A robot's upper arm swings between two cheeks of its column. One cheek comes off, so that the shoulder drive can go in; this is that cheek. Datum: the turning axis at foot level, x forward, y left, z up.
- Column: flat joint at y = -58. M6 threads at (x, z) = (-50, 214), (50, 214), (-54, 268), (28, 266), (-42, 302), (40, 290); 5 mm dowels at (-52, 241), (38, 238).
- Gear output: axis at x = 20, z = 345; face at y = -75, 58 mm across, eight M5 on 44 mm. The 72 mm gear case, which is screwed to the arm and turns with it, begins 3 mm behind that face.
- Peak torque 107 N m.
- At full reach-down the arm comes up to 3 mm past the joint plane round (58, 256).
- The outside continues the column: 92 mm from the axis at the foot, 87 mm at the shoulder, top at z = 398 on the joint.
- The base below ends at z = 189.
- 1,500 a year, painted.

The cheek is a shell, open towards the column, so a gravity die makes it in A356 without any sand core. A contractor brings it to T6 before milling. The wall is 7 mm, and bosses rise from it to the joint face for screws and dowels.

The output pilot, 58 mm wide and 2 mm deep, centres the gear, with 6 mm of metal under the screws. Eight M5 at 8 kN hold 8 x 8,000 x 0.12 x 0.022 = 169 N m by friction, against 107. A 75 mm room clears the turning gear case by 1.5 mm all round.

All screw heads are sunk in 11 mm pockets from outside, so the cheek comes off sideways once the arm is propped. A round relief 4 mm deep behind the joint plane lets the arm's flank pass. The underside starts at z = 191, 2 mm above the base, and rises outward with the draft.

The model, in CadQuery:

```python
"""Drive cheek."""

import math
import cadquery as cq

SHOULDER_X, SHOULDER_Z = 20, 345  # height above the foot
STOCK = 1.5
DRAFT = 2
LEAD_IN = 0.5
CLEARANCE = {5: 5.5, 6: 6.6}
COLUMN_LOW = 191
COLUMN_SPLIT = -58
COLUMN_ROWS = [(COLUMN_LOW - 8, -92, 92, 92, 2), (210, -92, 92, 92, 2), (232, -90, 82, 91, 2.1), (254, -84, 63, 90, 2.5), (274, -77, 60, 89, 3), (298, -66, 69, 88, 3.5),
               (322, -55, 78, 88, 3.8), (345, -44, 80, 87, 4), (366, -33, 76, 86, 4), (383, -22, 64, 81, 4), (393, -9, 51, 71, 3.8), (398, 2, 40, 58, 3.5), (401, 13, 28, 34, 3)]
DRIVE_CHEEK_SCREWS, DRIVE_CHEEK_SEAT = [(-50, 214), (50, 214), (-54, 268), (28, 266), (-42, 302), (40, 290)], -66  # x and z of the screws; y of the seats under their heads
DRIVE_CHEEK_PINS, DRIVE_CHEEK_WALL, CHEEK_RELIEF = [(-52, 241), (38, 238)], 7, (58, -62, 256)
BODY_D, OUT_D, OUT_PCD, OUT_COUNT, OUT_SCREW = 72, 58, 44, 8, 5  # the shoulder gear
PILOT = 2
A2_OUT = -75
OUT_WALL = 6


def link_section(z, x0, x1, half_width, n):
    """The column's outline at height z. n: 2 an ellipse, 4 nearly square. Both halves lean in from the parting by the draft."""
    x, half, edges = (x0 + x1) / 2, (x1 - x0) / 2, []
    for high in (half_width, -half_width):
        lean = min(math.tan(math.radians(DRAFT)) * half_width * min(n - 2, 1), 0.6 * half)
        turns = [k * math.pi / 400 for k in range(401)]
        rise = [math.sin(t) ** (2 / n) if 0 < k < 400 else 0 for k, t in enumerate(turns)]
        fine = [cq.Vector(x + (half - lean * r) * math.copysign(abs(math.cos(t)) ** (2 / n), math.cos(t)), high * r, z) for t, r in zip(turns, rise)]
        run = [0]
        for a, b in zip(fine, fine[1:]):
            run.append(run[-1] + (b - a).Length)
        points = [fine[0]]
        for k in range(1, 12):
            s = run[-1] * k / 12
            i = sum(r <= s for r in run) - 1
            points.append(fine[i] + (fine[i + 1] - fine[i]) * ((s - run[i]) / (run[i + 1] - run[i])))
        points.append(fine[-1])
        ways = [cq.Vector(-lean, sign * high, 0).normalized() * (run[-1] / 12) for sign in (1, -1)]
        edges.append(cq.Edge.makeSpline(points, tangents=ways, parameters=list(range(13)), scale=False))
    return cq.Wire.assembleEdges(edges)


def even(rows, count=22):
    """Rows at even steps, on curves through the given ones that never overshoot them."""
    steps = [math.hypot(b[0] - a[0], max(abs(v - u) for u, v in zip(a[1:4], b[1:4]))) for a, b in zip(rows, rows[1:])]
    rates = [[(v - u) / h for u, v in zip(a, b)] for a, b, h in zip(rows, rows[1:], steps)]
    slopes = [rates[0], *([2 * p * q / (p + q) if p * q > 0 else 0 for p, q in zip(a, b)] for a, b in zip(rates, rates[1:])), rates[-1]]
    out = []
    for i in range(count):
        s, k = i * sum(steps) / (count - 1), 0
        while k < len(steps) - 1 and s > steps[k]:
            s, k = s - steps[k], k + 1
        t, h = s / steps[k], steps[k]
        out.append([(1 + 2 * t) * (1 - t) ** 2 * a + t * (1 - t) ** 2 * h * p + t * t * (3 - 2 * t) * b + t * t * (t - 1) * h * q for a, b, p, q in zip(rows[k], rows[k + 1], slopes[k], slopes[k + 1])])
    return out


def column_skin(wall=0, depth=55):
    """A smooth solid through the rows, or with wall the room inside it; the round end at the top is depth long."""
    tip, widest, inner = COLUMN_ROWS[-1][0], max(r[3] for r in COLUMN_ROWS), []
    for z, x0, x1, half, n in COLUMN_ROWS:
        ahead = max(1 - abs(z - tip) / depth, 0)
        aside = wall * math.sqrt(1 - ahead ** 2)
        inner.append((z - wall * ahead, x0 + aside, x1 - aside, half - wall * half / widest, n))
    return cq.Workplane(obj=cq.Solid.makeLoft([link_section(*r) for r in even(inner)]))


def side(lift, y):
    """The space on the cheek's side of y, above a floor that leans by the draft."""
    above = (cq.Workplane("XY").box(1000, 1000, 300, centered=(True, True, False))
             .rotate((0, 0, 0), (1, 0, 0), -DRAFT).translate((0, COLUMN_SPLIT, COLUMN_LOW + lift)))
    return above.intersect(cq.Workplane("XY").box(1000, 200 + y, 1000, centered=(True, False, True)).translate((0, -200, 0)))


def boss(d, x, y, z, length):
    """A round boss that is d across at its face and widens behind it."""
    return cq.Solid.makeCone(d / 2, d / 2 + length * math.tan(math.radians(DRAFT)), length, cq.Vector(x, y, z), cq.Vector(0, -1, 0))


def bores(d, points, y0, y1):
    """Round cuts along y, from y0 to y1, at the points (x, z)."""
    return cq.Workplane("XZ", origin=(0, y1, 0)).pushPoints(points).circle(d / 2).extrude(y1 - y0)


# casting
rim = COLUMN_SPLIT + STOCK
bosses = [boss(OUT_D + 10, SHOULDER_X, A2_OUT + PILOT + STOCK, SHOULDER_Z, 20),
          *(boss(17, x, rim, z, 30) for x, z in DRIVE_CHEEK_SCREWS), *(boss(13, x, rim, z, 30) for x, z in DRIVE_CHEEK_PINS)]
room = column_skin(DRIVE_CHEEK_WALL).intersect(side(DRIVE_CHEEK_WALL, rim + 1))
for b in bosses:
    room = room.cut(cq.Workplane(obj=b))
piece = column_skin().intersect(side(0, COLUMN_SPLIT)).cut(room)

# gear room, and relief for the arm's flare
gear_seat = A2_OUT + PILOT
piece = piece.cut(bores(BODY_D + 3, [(SHOULDER_X, SHOULDER_Z)], gear_seat, gear_seat + 16))
relief_x, relief_y, relief_z = CHEEK_RELIEF
piece = piece.cut(bores(22, [(relief_x, relief_z)], relief_y, relief_y + 5))

# output pilot
pilot = (cq.Workplane("XY", origin=(SHOULDER_X, A2_OUT, SHOULDER_Z))
         .polyline([(0, 0), (OUT_D / 2, 0), (OUT_D / 2, PILOT - LEAD_IN), (OUT_D / 2 + LEAD_IN, PILOT), (0, PILOT)])
         .close().revolve(360, (0, 0, 0), (0, 1, 0)))
piece = piece.cut(pilot)

# output screws and their heads
turns = [2 * math.pi * k / OUT_COUNT for k in range(OUT_COUNT)]
output_screws = [(SHOULDER_X + OUT_PCD / 2 * math.cos(t), SHOULDER_Z + OUT_PCD / 2 * math.sin(t)) for t in turns]
piece = piece.cut(bores(CLEARANCE[OUT_SCREW], output_screws, A2_OUT - OUT_WALL - STOCK - 0.5, A2_OUT + STOCK))
piece = piece.cut(bores(11, output_screws, A2_OUT - OUT_WALL - 8, A2_OUT - OUT_WALL))

# cheek screws and their heads
piece = piece.cut(bores(CLEARANCE[6], DRIVE_CHEEK_SCREWS, COLUMN_SPLIT - 10, rim))
piece = piece.cut(bores(11, DRIVE_CHEEK_SCREWS, DRIVE_CHEEK_SEAT - 22, DRIVE_CHEEK_SEAT))

# dowels: reamed 5 across and 7 deep, in a 4.8 drilling
for x, z in DRIVE_CHEEK_PINS:
    dowel = (cq.Workplane("XY", origin=(x, COLUMN_SPLIT, z))
             .polyline([(0, STOCK), (2.5, STOCK), (2.5, -7), (2.4, -7), (2.4, -8), (0, -8 - 0.3 * 4.8)])
             .close().revolve(360, (0, 0, 0), (0, 1, 0)))
    piece = piece.cut(dowel)

result = piece
```
